A sheet-metal box on a moving crane carriage holds a sensor board, and a fitter needs to get at it. Please do the cover for its open side. The box is 250 mm wide there, and its walls are 440 mm high, between a 3 mm floor and a 3 mm roof. Two upright flanges leave an opening 204 mm wide over the full height. The flanges hold four M4 rivet nuts, 111 mm either side of the middle, at 40 and 400 mm above the flanges' lower edge. The box has air slots elsewhere, so the cover needn't seal, only keep hands and falling objects out. It mustn't rattle when the carriage starts and stops. Indoor use, 100 a year.

It keeps hands out and comes off for service, so a flat sheet with four screws is enough. Hinges or a folded rim would add work and no use here.

I cut it from 2 mm DC01. It is 244 mm wide, which stays 3 mm inside the box on each side, so that no edge stands out, and laps each flange by 20 mm. It is 440 mm high, level with the walls at top and bottom; it doesn't lap the floor and the roof, which is acceptable because the box is vented.

The four holes are 4.5 mm for M4 screws. They pull the sheet flat against both flanges, so it can't rattle. Corners have a 4 mm radius. The sheet is too large to tumble, so its edges are broken by hand, 0.3 mm, before powder coating.

The model, in build123d:

```python
"""Box lid."""

from build123d import *

def grid(us, vs):
    return [(u, v) for u in us for v in vs]


def pair(size):
    return (-size, size)


def span(u0, u1, v0, v1):
    return [(u0, v0), (u1, v0), (u1, v1), (u0, v1)]


CLEAR = {3: 3.4, 4: 4.5, 5: 5.5, 6: 6.6, 8: 9, 10: 11, 12: 14, 16: 18, 20: 22}  # ISO 273, medium; M12 and M16 rounded up to whole millimetres
SHEET_T = 2
EDGE_BREAK = 0.3
BOX_W = 250
BOX_H = 440
BOX_LID_SCREWS = grid(pair(BOX_W / 2 - 14), (40, BOX_H - 40))


def blank(outline, *holes, corner=0):
    """A flat outline (corners, or a diameter) with sets of holes, each (diameter, centres)."""
    with BuildSketch() as sketch:
        if isinstance(outline, list):
            Polygon(*outline, align=None)
        else:
            Circle(outline / 2)
        if corner:
            fillet(sketch.vertices(), corner)
        for diameter, centres in holes:
            with Locations(*centres):
                Circle(diameter / 2, mode=Mode.SUBTRACT)
    return sketch.sketch


def cut_edges(plate, *openings):
    """On both faces of a flat plate, or both ends of a tube: the outline, the windows, and the round openings of the diameters named."""
    faces = plate.faces().filter_by(Axis.Z)
    inner = [wire for face in faces for wire in face.inner_wires() if len(wire.edges()) > 1 or round(2 * wire.edge().radius, 2) in openings]
    return [edge for wire in [face.outer_wire() for face in faces] + inner for edge in wire.edges()]


with BuildPart() as part:
    extrude(blank(span(*pair(BOX_W / 2 - 3), 0, BOX_H), (CLEAR[4], BOX_LID_SCREWS), corner=4), SHEET_T)
    chamfer(cut_edges(part), EDGE_BREAK)

result = part.part
```
